The plastic end cap of a large robot joint is held by four screws at the bottom of deep wells. This part hides the wells, keeps water out of them, and gives the cap a soft, coloured edge where it might touch a person. The cap has a flat seat round a raised centre 160 mm across and 2 mm high; the seat runs out to 178 mm. The wells open in this seat on a 168 mm circle, at 45° and every 90° from there. They are 6.6 mm wide at the mouth, taper slightly, and have 20 mm free above the screw heads. It must pull off by hand for service. Each arm has two such caps, 1600 a year.

One moulded silicone ring can cover, plug and cushion at once, so the four screws need no separate stoppers. The colour is in the rubber and cannot wear off.

The ring is 2.5 mm thick on a seat 2 mm deep, so it stands 0.5 mm above the cap's centre and touches first. Its 159.2 mm bore is 0.8 mm under the raised centre and hugs it. The outside is 177 mm, just inside the seat's edge, and its upper corner is well rounded.

Four pegs, 6.4 mm across and 6 mm long, go into the wells. About 3 mm down, each has a bead 7.3 mm across, which squeezes against the 6.5 mm wall. It seals out water and holds the ring, yet gives way to a firm pull. The pegs taper toward their ends so that they find the wells.

The part in FreeCAD (millimetres):

```python
"""Large cap ring."""

import math

import FreeCAD as App
import Part
from FreeCAD import Vector

LEAD_IN = 0.5
LUG_ANGLE = 45
RING_W = 8
RING_T = 2.5
WELL_D = 6
PEG_L, PEG_BEAD, RING_TIGHT = 6, 0.45, 0.4
top, cap, ring = 104, 126, 84


def circle_of(pcd, count, start=0):
    """Places on a bolt circle; their z points up."""
    return [App.Placement(Vector(), App.Rotation(Vector(0, 0, 1), start + 360 * k / count))
            * App.Placement(Vector(pcd / 2, 0, 0), App.Rotation()) for k in range(count)]


WELL_DRAFT = math.tan(math.radians(0.7))

well, bore = WELL_D / 2 + (cap - top - PEG_L) * WELL_DRAFT, ring - RING_W / 2 - RING_TIGHT

# its bead seals the screw's well
peg = Part.makeCylinder(well, 2, Vector(0, 0, -2)).multiFuse([
    Part.makeCone(well + PEG_BEAD, well, 0.8, Vector(0, 0, -2.8)),
    Part.makeCylinder(well + PEG_BEAD, 0.6, Vector(0, 0, -3.4)),
    Part.makeCone(well - LEAD_IN, well + PEG_BEAD, PEG_L - 3.4, Vector(0, 0, -PEG_L)),
]).removeSplitter()

part = Part.makeCone(ring + RING_W / 2 + 0.5, ring + RING_W / 2 - 0.5, RING_T)
part = part.cut(Part.makeCone(bore, bore + 0.1, RING_T))
outer = [e for e in part.Edges if e.CenterOfMass.z > RING_T - 0.01 and e.Curve.Radius > ring]
part = part.makeFillet(1.5, outer)
inner = [e for e in part.Edges if e.CenterOfMass.z > RING_T - 0.01 and e.Curve.Radius < ring]
part = part.makeFillet(0.5, inner)

pegs = [peg.transformed(place.toMatrix()) for place in circle_of(2 * ring, 4, LUG_ANGLE)]
result = part.multiFuse(pegs).removeSplitter()
Part.show(result)
```
